- Cover the thumb side of a robot hand's palm and give a grasped object of 1 kg a smooth surface.
- Datum: x to the little finger, y to the back, z from the arm's mounting face.
- Palm frame: face at y −12.5, M2 threads at x −18, z 31.8 and x −37.8, z 71.3. Two motor beds stand out to y −16 and run on under the other palm cover: one from x −24, z 35 to 47.5, the other from x −22, z 60.5 to 73.
- The hand's foot ends at z 28.3. The finger cushions begin level with the upper edges of the sensor carriers.
- Two sensor carriers, 11.8 mm square, stand on the frame at x −34.3, z 81 (turned 15 degrees) and x −12.5, z 84.6. Wires leave at one side. The sensor faces at y −25.9 must stand proud, and the cover must come off over them.
- The thumb needs a clear circle of 34 mm at x −22.5, z 59.5, and a way out at the side from z 41 to 67. Above z 68 it leans out in front of the cover as it bends: up to z 70 it needs 16 mm from that centre, and further up 15 mm is enough. Its bearing caps stand out between x −25.6 and −6.4, z 41.5 and 75.5.
- The other palm cover meets this one along x, z: −2, 87; −5, 73.5; −1.5, 66 (radius 12); −2, 54 (radius 30); −8.5, 34.5; −1, 34.5; −1, 28.5. The back cover meets it at y −8.
- 40 a year, dry laboratory.

A curved cover with a large opening, two windows and inner bosses would need a costly mould with side actions. At forty a year I laser-sinter it in PA12 and dye it.

The wall is 1.6 mm, with a raised mound over the root of the thumb. The mound reaches y −22.4 at most, so the sensor faces stand at least 3.5 mm proud of it. The thumb gets a 35 mm round opening that runs out through the side, with a slot for the bearing caps. Above z 68 the upper screw's boss and the collar of the turned sensor's window stand into the round, to 16.1 and 15.1 mm from its centre. At the boss that leaves the bending thumb only some tenths of a millimetre, so I try the thumb on each print and file the boss if it rubs.

Each sensor window is 12.4 mm wide and open toward the fingers. It leaves 0.3 mm on the carrier's other three sides, plus a notch for its wires. A collar 2.5 mm wide backs those three sides. Below the sensors it stands on the frame, so a grip presses on metal there and doesn't bend the skin. Up the sides most of its foot is at least 0.3 mm clear of the frame, so the skin can give a little.

Two M2 screws hold the shell, with 1.7 mm of nylon under each head. The upper counterbore opens into the neighbouring window. A wall between them would be too thin to print, and the thumb leaves no room to move the screw. Seams are 0.4 mm wide.

The part in build123d (millimetres):

```python
"""Thenar shell."""

import math
from collections import namedtuple
from build123d import *

CLEAR = 0.3
CORNER = 1.7  # what a 1/8 inch cutter leaves
CLEARANCE = {1.6: 1.8, 2: 2.4, 2.5: 2.9, 3: 3.4}
COUNTERBORE = {2: 4.3, 2.5: 5, 3: 6}
CHEEK = 2.3
Finger = namedtuple("Finger", "x z splay first pivot_x rod")  # spread axis, splay, first phalanx; push rod's rear pivot and length
FINGERS = {"index": Finger(-37, 91, -15, 34, -27.5, 69), "middle": Finger(-12.5, 95, 0, 40, -10, 72),
           "ring": Finger(11, 92, 5, 34, 12, 69), "little": Finger(34, 79.5, 18, 30, 27.5, 57)}
THUMB_AT = (-16, -21.7, 57)
CARRIER_R = 7
CARRIER_ENDS = (-9, 7.5)
MOTOR_D, GEARHEAD_L, CAN_L, ENCODER_L, MOTOR_BACKSET = 10, 13, 16, 2, 8.5
MOTOR_L = GEARHEAD_L + CAN_L + ENCODER_L
MODULE = 0.7
TEETH = 22
WHEEL_W = 4.5
WORM_PITCH_D = 8
WORM_WALL = 4.8
WHEEL_D = MODULE * (TEETH + 2)
CENTRES = (MODULE * TEETH + WORM_PITCH_D) / 2
GUARD_T = 0.8
GUARD_R = WHEEL_D / 2 + 1.2
OPPOSITION_Z = THUMB_AT[2] + CARRIER_ENDS[1] + WHEEL_W / 2
SPREAD_AT = (21.5, 52.9)
SPREAD_Z = SPREAD_AT[1] - CENTRES
BEARING_W = 3
BEARING_RIM_T = 0.8
FRAME_Y, NEST_FRONT, LUG_FRONT = (-12.5, -7.5), -16, -7.5 - CHEEK
LUG_W = 22.5
SHELL_EDGE = -4.8
FLANGE_PLAY = 0.4
BED_SPARE = 4.8
UPPER_FLANGE = OPPOSITION_Z + WHEEL_W / 2 + FLANGE_PLAY
LOWER_FLANGE = THUMB_AT[2] + CARRIER_ENDS[0] - FLANGE_PLAY
FLANGE_T = BEARING_W + BEARING_RIM_T
BACK_Y = 12.1
BACK_T = 2.28
PILLARS = [(-23.5, 87), (-1, 88), (19.5, 82.5)]
SKIN_SIDES = [(26, -38, 38), (58, -41.3, 41.5), (98, -48, 49)]  # z, left, right
PALM_CROWN, BACK_CROWN = ((0, -19.6, 50), 300, 8), ((0, 22.5, 56), 400, 12)
THENAR_CROWN = ((-21, -22, 52), 170, 9)
WALL, SPLIT_Y, SEAM, COLLAR, SHELL_BOSS_R = 1.6, -8, 0.4, 2.5, 3.2
BEVEL_Y, BEVEL = -18.5, 35  # the edges of the raised plates
PALM_SEAM = [(-1, 100), (-2, 87), (-5, 73.5), (-1.5, 66, 12), (-2, 54, 30), (-8.5, 34.5), (-1, 34.5), (-1, 20)]
THENAR_EDGE = [(-43, 84.5), (-21, 84.5, 6), (-9, 76.5, 10)]
OPENING_AT, OPENING_R, THUMB_GATE = (-22.5, 59.5), 17.5, (39.5, 68.5)
THENAR_DIMPLE = [(-37, 42), (-33, 33, 3.5), (-25, 46)]
SHELL_SCREWS = {"Thenar shell": [(-18, 31.8), (-37.8, 71.3)], "Ulnar shell": [(7.5, 31.8), (33.5, 57.3), (32, 47.5)]}
SHELL_SEAT, SEAM_RIB = -14.2, (-6.3, 0.5, 44, 77)
SCREW_GAP = 2.6  # the thenar's upper counterbore opens into the index pad's window
FOOT_Z = (23.3, 28.3)
SEAT = 10.2
TAIL_SLOT = (5.6, 4.4)
PALM_PAD_AT = {"index": -10.4, "middle": -10.4, "ring": -10.4, "little": -12.2}
PAD_SEATS = {"Pad seat": (FRAME_Y[0], 7), "Low pad seat": (NEST_FRONT, 5.5)}  # the face that it stands on, and its height
PAD_SEAT_W, PAD_SEAT_R, PAD_SEAT_OF = SEAT + 1.6, 1, {name: "Low pad seat" if name == "little" else "Pad seat" for name in FINGERS}
TAIL_SIDE = {"index": 1, "middle": 1, "ring": -1, "little": -1}
X, Y, Z = Vector(1, 0, 0), Vector(0, 1, 0), Vector(0, 0, 1)
ADD, CUT, KEEP = Mode.ADD, Mode.SUBTRACT, Mode.INTERSECT
SIDES, FAR = (-1, 1), 120


def point(place, x=0, y=0, z=0):
    return (place * Pos(x, y, z)).position


def way(place, direction):
    return point(place, *direction) - place.position


def aim(at, along, across=None):
    """The place at a point whose z runs along a direction."""
    return Plane(origin=at, z_dir=along, x_dir=across).location


def on_palm(name, across, along):
    """x and z of a point beside a finger's spread axis."""
    at = point(ROOT[name], across, 0, along)
    return at.X, at.Z


ROOT = {name: Pos(f.x, 0, f.z) * Rot(0, f.splay, 0) for name, f in FINGERS.items()}
BOARD_Y = BACK_Y + BACK_T


def belt(*stops):
    """The outline that a taut belt takes, anticlockwise, round (u, v, radius); a negative radius is hollow, none is a corner."""
    stops = [(Vector(*s[:2]), s[2] if len(s) > 2 else 0) for s in stops]
    spans = []
    for (a, ra), (b, rb) in zip(stops, stops[1:] + stops[:1]):
        lean = math.degrees(math.acos(max(-1, min(1, (ra - rb) / (b - a).length))))
        out = (b - a).normalized().rotate(Axis.Z, -round(lean, 4))
        spans.append((a + out * ra, b + out * rb, out.rotate(Axis.Z, 90)))
    with BuildSketch(mode=Mode.PRIVATE) as sketch:
        with BuildLine():
            for (start, end, heading), (onward, _, _) in zip(spans, spans[1:] + spans[:1]):
                if (end - start).length > 1e-5:
                    Line(start, end)
                if (onward - end).length > 1e-5:
                    TangentArc(end, onward, tangent=heading)
        make_face()
    return sketch.sketch


def outline(*corners, r=0):
    """A polygon through (u, v) or (u, v, fillet radius)."""
    if sum(a[0] * b[1] - a[1] * b[0] for a, b in zip(corners, corners[1:] + corners[:1])) < 0:
        corners = corners[::-1]
    stops = []
    for before, corner, after in zip(corners[-1:] + corners[:-1], corners, corners[1:] + corners[:1]):
        at, radius = Vector(*corner[:2]), corner[2] if len(corner) > 2 else r
        back, on = (Vector(*before[:2]) - at).normalized(), (Vector(*after[:2]) - at).normalized()
        centre = at + (back + on).normalized() * radius / math.sin(math.radians(back.get_angle(on)) / 2) if radius else at
        stops.append((centre.X, centre.Y, math.copysign(radius, on.cross(back).Z)))
    return belt(*stops)


def rect(u0, u1, v0, v1, r=0):
    return outline((u0, v0), (u1, v0), (u1, v1), (u0, v1), r=r)


def band(width, v0, v1, r=0):
    return rect(-width / 2, width / 2, v0, v1, r)


def disc(u, v, radius):
    with BuildSketch(mode=Mode.PRIVATE) as sketch:
        with Locations((u, v)):
            Circle(radius)
    return sketch.sketch


def along_y(sketch, y0, y1, mode=ADD):
    """Extrudes a sketch drawn in (x, z)."""
    extrude(Plane.XZ.offset(-y0) * sketch, y1 - y0, dir=Y, mode=mode)


def along_z(sketch, z0, z1, mode=ADD, place=Location()):
    """Extrudes a sketch drawn in (x, y)."""
    extrude(place * Pos(0, 0, z0) * sketch, z1 - z0, dir=way(place, Z), mode=mode)


def turned(sketch, mode=ADD, place=Location()):
    """Revolves a sketch drawn in (radius, z)."""
    revolve(place * (Plane.XZ * sketch), Axis(place.position, way(place, Z)), mode=mode)


def bore(at, along, d, depth, lead=0):
    """A hole from a face, with its lead-in chamfer."""
    mouth = [(d / 2 + lead, 0), (d / 2, lead)] if lead else [(d / 2, 0)]
    turned(outline((0, 0), *mouth, (d / 2, depth), (0, depth)), CUT, aim(at, along))


def nest(x, z, heading, rim=0):
    """The bed of a gearmotor and its worm, which points along heading; worm and motor slide home along it."""
    half = MOTOR_D / 2 + 0.05 + rim
    return rect(x + heading * (WORM_WALL + rim), x - heading * (MOTOR_BACKSET + MOTOR_L + BED_SPARE + rim), z - half, z + half, CORNER)


def on_pad_seat(name, y):
    """A place on a palm pad's axis."""
    return ROOT[name] * Pos(0, y, PALM_PAD_AT[name]) * Rot(90, 0, 0) * Rot(0, 0, 90 * TAIL_SIDE[name])


def skin(wall=0, crowns=(PALM_CROWN, BACK_CROWN)):
    """The palm's outer body between two crowns, or its room if wall is given."""
    left, right = [(x + wall, z) for z, x, _ in SKIN_SIDES], [(x - wall, z) for z, _, x in SKIN_SIDES]
    with BuildPart() as body:
        with BuildSketch(Plane.XZ):
            with BuildLine():
                ThreePointArc(*left)
                ThreePointArc(*right)
                Line(left[0], right[0])
                Line(left[-1], right[-1])
            make_face()
        extrude(amount=40, both=True)
        for s, (apex, radius, _) in zip(SIDES, crowns):
            with Locations(Vector(apex) - s * radius * Y):
                Sphere(radius - wall, mode=KEEP)
        for s, (_, _, edge) in zip(SIDES, crowns):
            fillet([e for e in body.edges() if e.center().Y * s > 0 and abs((e @ 0).Z - (e @ 1).Z) > 10], edge - wall)
    return body.part


def palm_outline(inset=0):
    """The shells seen from the palm: their top edge steps from finger to finger."""
    edge = [on_palm(name, s * (LUG_W / 2 + 0.2), SHELL_EDGE - inset) for name in reversed(FINGERS) for s in (1, -1)]
    edge[1:3] = [(edge[1][0] - 0.7 - inset, edge[1][1] + 0.2), (edge[2][0] - inset, edge[2][1])]
    return outline((-60, FOOT_Z[1] + 0.2 - inset), (60, FOOT_Z[1] + 0.2 - inset), on_palm("little", 25, SHELL_EDGE - inset), *edge[1:-1], on_palm("index", -25, SHELL_EDGE - inset))


def raised(crown, edge):
    with BuildPart() as plan:
        along_y(edge, BEVEL_Y, SPLIT_Y + 1)
        extrude(plan.faces().sort_by(Axis.Y)[0], BEVEL_Y - crown[0][1] + 1, taper=BEVEL)
    with BuildPart() as plate:
        add(skin(-0.4, [crown]))
        add(plan.part, mode=KEEP)
    return plate.part


def pad_window(finger, rim=0):
    """Cuts the window for a palm pad's seat; with a rim, the place of the collar that stands on the frame round it."""
    half, place = PAD_SEAT_W / 2 + CLEAR + rim, on_pad_seat(finger, PAD_SEATS[PAD_SEAT_OF[finger]][0])
    for window in (band(2 * half, -half, half, PAD_SEAT_R + CLEAR + rim), band(TAIL_SLOT[0] + 2 * rim, -half - 1.4, 0, TAIL_SLOT[1] / 2 + CLEAR + rim)):
        along_z(window, 0 if rim else -FAR, FAR, CUT, place)


def palm_room(y0, y1, screws, boss_y, boss_r, pads=()):
    """The room in a shell, round its screw bosses, its collars and the rib along the palm's seam."""
    with BuildPart() as room:
        add(skin(WALL))
        for x, z in screws:
            along_y(disc(x, z, boss_r), *boss_y, CUT)
        for finger in pads:
            pad_window(finger, COLLAR)
        along_y(rect(*SEAM_RIB), -FAR, FRAME_Y[0], CUT)
        along_y(palm_outline(WALL), y0, y1, KEEP)
    return room.part


def finger_mouth():
    along_y(outline((-35, 60), (35, 60), (41, 68), (43, 100), (-45, 100), (-42.8, 80)), LUG_FRONT - CLEAR, BOARD_Y + CLEAR, CUT)


def palm_shell(name, side, plates, pads):
    seam = [(c[0] + side * SEAM / 2, c[1] + (side * SEAM / 2 if c[1] < 40 else 0), *c[2:]) for c in PALM_SEAM]
    with BuildPart() as shell:
        add(skin())
        along_y(rect(-side * 12, side * FAR, 0, FAR), -FAR, SPLIT_Y + 2, KEEP)
        for crown, edge in plates:
            add(raised(crown, edge))
        along_y(outline(*seam, (side * FAR, 20), (side * FAR, 100)), -FAR, SPLIT_Y - SEAM / 2, KEEP)
        along_y(palm_outline(), -FAR, FAR, KEEP)
        add(palm_room(-FAR, SPLIT_Y + 2, SHELL_SCREWS[name], (-FAR, FRAME_Y[0]), SHELL_BOSS_R, pads), mode=CUT)
        finger_mouth()
        for x, z in PILLARS:
            along_y(rect(x - 7, x + 6, z - 8, FAR), FRAME_Y[0] - CLEAR, 0, CUT)
        along_y(nest(SPREAD_AT[0], SPREAD_Z, 1, 1.4), NEST_FRONT - CLEAR, 0, CUT)
        along_y(nest(THUMB_AT[0], OPPOSITION_Z, -1, 1.4), NEST_FRONT - CLEAR, 0, CUT)
        for x, z in SHELL_SCREWS[name]:
            along_y(disc(x, z, COUNTERBORE[2] / 2), -FAR, SHELL_SEAT, CUT)
            bore((x, SHELL_SEAT, z), Y, CLEARANCE[2], FRAME_Y[0] - SHELL_SEAT)
        for finger in pads:
            pad_window(finger)
    return shell.part


mound = outline(*THENAR_EDGE, (10, 63), (10, 20), (-FAR, 20), (-FAR, 42), *THENAR_DIMPLE, (-41, 60))
pads = ("index", "middle")
with BuildPart() as opening:
    turned(outline((0, 0), (OPENING_R, 0), (OPENING_R, 19), (OPENING_R + 4, 24), (0, 24)), place=aim((OPENING_AT[0], 0, OPENING_AT[1]), -Y, -X))
    along_y(rect(-FAR, OPENING_AT[0], *THUMB_GATE), -FAR, FAR)
    along_y(disc(*SHELL_SCREWS["Thenar shell"][1], SHELL_BOSS_R), -FAR, FRAME_Y[0], CUT)
    for finger in pads:
        pad_window(finger, COLLAR)
with BuildPart() as shell:
    add(palm_shell("Thenar shell", -1, [(THENAR_CROWN, mound)], pads))
    add(opening.part, mode=CUT)
    along_y(rect(OPENING_AT[0] - 1, THUMB_AT[0] + CARRIER_R + 0.5, LOWER_FLANGE - FLANGE_T - 2.7, UPPER_FLANGE + FLANGE_T + 2.7, 1), -FAR, FAR, CUT)
    along_z(disc(*THUMB_AT[:2], CARRIER_R + 1.8), LOWER_FLANGE, THUMB_AT[2], CUT)
    along_y(rect(THUMB_AT[0], THUMB_AT[0] + GUARD_R + CLEAR, THUMB_AT[2], UPPER_FLANGE + 2 * GUARD_T, 1.5), -FAR, FAR, CUT)  # it goes on over the wheel's cap
    along_y(Pos(*SHELL_SCREWS["Thenar shell"][1]) * band(SCREW_GAP, 0, COUNTERBORE[2]), -FAR, SHELL_SEAT, CUT)

result = shell.part
```
